- Holds the tilt angle of a small outboard, and slips when the drive hits a rock.
- A sprung 12 mm bolt on the drive, at 108 mm from the tilt axis, drops into it at 0, 25, 37.5, 50, 62.5 and 75 degrees of tilt. At 0 the bolt stands 22 degrees aft of straight down.
- A 12 mm stud, pressed in 12.5 degrees beyond the first position, clamps it to a side plate with 4.6 kN. The stud's head is 18 mm wide and 2.8 mm thick and must not stand proud on the bolt's side.
- It rubs on a friction washer of 30 mm diameter round the stud.
- Load from the bolt along the arc: 1.4 kN at full thrust, 3.2 kN when it slips.
- Room in the side plate: a curved groove 30.5 mm wide and 9.44 mm deep. The friction washer lies on its floor and takes 1.5 mm of the depth, and the strip must not stand proud of the plate.
- Salt water; 60 a year.

This is a flat, curved strip with holes, so it is cut by laser from 7.94 mm 6061, then drilled for the bolt, reamed for the stud and counterbored for its head, and anodised for salt water and rubbing.

The strip follows the 108 mm arc and is 30 mm wide, so the friction washer bears over its full face. Its ends are round.

The six bolt holes are 12.5 mm, half a millimetre over the bolt, so that it drops in easily. Neighbouring holes are 23.5 mm apart, which leaves 11 mm between them and 8.75 mm to each edge. At the slip load the bolt presses with 3,200 / (12 x 7.1) = 38 MPa, far below yield.

The place at 12.5 degrees belongs to the stud. Its bore is 11.97 mm for a press fit, with an 18.5 mm recess, 3 mm deep, that sinks the head. The recess leaves 8 mm to the next bolt hole.

The model, in build123d:

```python
"""Trim rack."""

from build123d import *

TILT = 75
TRIM_STEP = 12.5
TRIM_R = 108
TRIM_FIRST = 22
TRIM_D = 12.5
TRIM_ARC = [tuple(Vector(0, -TRIM_R).rotate(Axis.Z, -TRIM_FIRST - k * TRIM_STEP))[:2] for k in range(round(TILT / TRIM_STEP) + 1)]
SLIP_AT, TRIM_HOLES = TRIM_ARC[1], TRIM_ARC[:1] + TRIM_ARC[2:]
RACK_W = 30
RACK_T = 7.94
STUD_SEAT = 11.97
STUD_SINK_D = 18.5
STUD_SINK = 3


def boss(at, along, d, length, mode=Mode.ADD):
    add(Solid.make_cylinder(d / 2, length, Plane(at, z_dir=along)), mode=mode)


def hole(at, along, d, depth):
    boss(at, along, d, depth, Mode.SUBTRACT)


Z = Vector(0, 0, 1)


def trim_band(width, end=TRIM_ARC[-1]):
    """A round-ended band along the lock's arc, from the running position up."""
    with BuildSketch(mode=Mode.PRIVATE) as band:
        SlotArc(Edge.make_three_point_arc(*TRIM_ARC[:2], end), width)
    return band.face()


with BuildPart() as part:
    extrude(trim_band(RACK_W), RACK_T, dir=Z)
    for at in TRIM_HOLES:
        hole(at, Z, TRIM_D, RACK_T)
    hole(SLIP_AT, Z, STUD_SEAT, RACK_T)
    hole(SLIP_AT, Z, STUD_SINK_D, STUD_SINK)

result = part.part
```
